This is the left shoulder of a sweeper's canopy, between the glossy black roof, which it must match, and the white side panel. Take the middle of three fixing screws as datum; the others lie 320 mm ahead and 300 mm behind at the same height. Each screw passes through a fixed 10 mm sleeve from a frame rail, whose outer face is 487.5 mm from the machine's centreline. The roof ends 410 mm from the centreline; its edge runs about 70 mm above the screws at 695 mm ahead and 195 mm above them at 660 mm behind. The side panel's top edge is an arc, 393 mm below the screws at 938 mm ahead, 107 mm below at 100 mm ahead and 33 mm above at 715 mm behind; the part must tuck behind it, against an 8 mm sponge cord that is bonded inside the panel, centred 8 mm below that edge. It stands in sun and rain from -10 to 50 °C air. Make 200 a year.

A glossy panel about 1.8 m long that lives in the sun calls for ASA, which keeps its colour outdoors. At 200 a year an injection mould of that length can't pay, so 4 mm sheet is vacuum formed over a male tool, then routed and drilled. Over the shoulder the sheet thins, though it is drawn as 4 mm throughout: to about 3 mm where 118 mm of height becomes 165 mm of skin, and to about 1.6 mm at the tail, where 46 mm of length becomes 112 mm. The tool must stand proud by what the sheet loses, from about 1 mm at the deepest shoulder to 2.4 mm at the tail, to keep the outside flush with the roof.

The section curls from upright, 505 mm from the centreline, to nearly level at 412 mm. That is 93 mm of depth with no undercut, so it lifts off the tool sideways. The top edge leaves a 2 mm joint to the roof for flexible adhesive.

The lower edge follows the white panel's arc, 14 mm below its top and inside it. This lap faces upward, so rain that runs down the cheek gets into it, and the panel's sponge cord must keep the water out. The cord bears on the cheek's upright face, 6 mm above the lower edge.

Black plastic grows in the sun, by about 1.6 mm over 320 mm. The middle hole is therefore 10.5 mm and locates the cheek on its sleeve, while the outer two are 15 mm and leave 2.5 mm each way. Without that play the panel would buckle between its screws.

The part in CadQuery (millimetres):

```python
"""Left cheek, drawn where it stands in the machine: X runs rearward, Y to the right from the centreline, Z up from the paving.

The middle screw, the brief's datum, is at x = 1200, z = 1287.5.
"""

import math
import cadquery as cq

SKIN = 4
NOSE_SEAM = 262
NOSE_TOP = 894
TAIL_SEAM = 1915
TAIL_TOP = 1320
WAIST_MID = (1100, 1180)  # the white side panel's upper edge is one arc through this point
CANOPY = [(182, 850, 62), (185, 900, 62), (208, 1045, 76), (268, 1190, 94), (360, 1298, 106), (505, 1370, 114), (700, 1420, 118), (950, 1458, 118),
          (1330, 1484, 110), (1700, 1496, 88), (1860, 1497, 62), (1935, 1480, 48), (1976, 1420, 46), (1984, 1330, 46), (1988, 1270, 46)]
CANOPY_Y = 505
CANOPY_SEAM = 412
CROWN = 14
TUCK = 14
CANOPY_SCREWS = (880, 1200, 1500)
CANOPY_BORES = (15, 10.5, 15)
POST = 25
FRAME_TOP = 1300


def sin(angle):
    return math.sin(math.radians(angle))


def cos(angle):
    return math.cos(math.radians(angle))


def steps(a, b, count):
    return [a + (b - a) * k / count for k in range(count + 1)]


CROWN_TURN = math.degrees(2 * CROWN / CANOPY_SEAM)


def under_waist(drop=0):
    return (
        cq.Workplane("XZ")
        .moveTo(NOSE_SEAM, NOSE_TOP - drop)
        .threePointArc((WAIST_MID[0], WAIST_MID[1] - drop), (TAIL_SEAM, TAIL_TOP - drop))
        .lineTo(2200, TAIL_TOP - drop)
        .lineTo(2200, 400)
        .lineTo(100, 400)
        .lineTo(100, NOSE_TOP - drop)
        .close()
        .extrude(-600)
    )


CANOPY_RUN = [sum(math.dist(a[:2], b[:2]) for a, b in zip(CANOPY[:k], CANOPY[1:k + 1])) for k in range(len(CANOPY))]
CANOPY_LINE = cq.Edge.makeSpline([cq.Vector(x, depth, z) for x, z, depth in CANOPY], parameters=CANOPY_RUN)
CANOPY_STATIONS = [t for a, b in zip(CANOPY_RUN, CANOPY_RUN[1:]) for t in (a, (a + b) / 2)] + CANOPY_RUN[-1:]


def canopy_points(y, sag, share, turn, wall):
    """The canopy's skin at y: sag and a share of the shoulder's depth in from the middle line; turn: how far the skin there faces sideways."""
    points = []
    for t in CANOPY_STATIONS:
        p = CANOPY_LINE.positionAt(t, mode="parameter")
        along = CANOPY_LINE.tangentAt(t, mode="parameter")
        inward = cq.Vector(along.z, 0, -along.x).normalized()
        points.append(cq.Vector(p.x, y - wall * sin(turn), p.z) + inward * (sag + share * p.y + wall * cos(turn)))
    return points


def on_cheek(turn):
    r = (CANOPY_Y - CANOPY_SEAM) / (1 - sin(CROWN_TURN))
    return CANOPY_Y - r + r * sin(turn), CROWN, cos(CROWN_TURN) - cos(turn), turn


def canopy_outline(place, wall):
    points = canopy_points(*place, wall)
    a, b, low = points[0], points[-1], 800 - wall
    sides = cq.Wire.makePolygon([b, cq.Vector(b.x, b.y, low), cq.Vector(a.x, a.y, low), a])
    return cq.Wire.assembleEdges([cq.Edge.makeSpline(points, parameters=CANOPY_STATIONS), *sides.Edges()])


def cheek_body(wall=0, start=CROWN_TURN - 1):
    return cq.Workplane(obj=cq.Solid.makeLoft([canopy_outline(on_cheek(a), wall) for a in steps(start, 90, 6)]))


CANOPY_HOLES = [(x, FRAME_TOP - POST / 2) for x in CANOPY_SCREWS]

right_cheek = (
    cheek_body()
    .cut(cheek_body(SKIN, 0))
    .intersect(cq.Workplane(origin=(0, CANOPY_SEAM, 0)).box(2200, 600 - CANOPY_SEAM, 2000, centered=False))
    .cut(under_waist(TUCK))
)
for centre, d in zip(CANOPY_HOLES, CANOPY_BORES):
    right_cheek = right_cheek.cut(cq.Workplane("XZ").pushPoints([centre]).circle(d / 2).extrude(-600))

result = right_cheek.mirror("XZ")
```
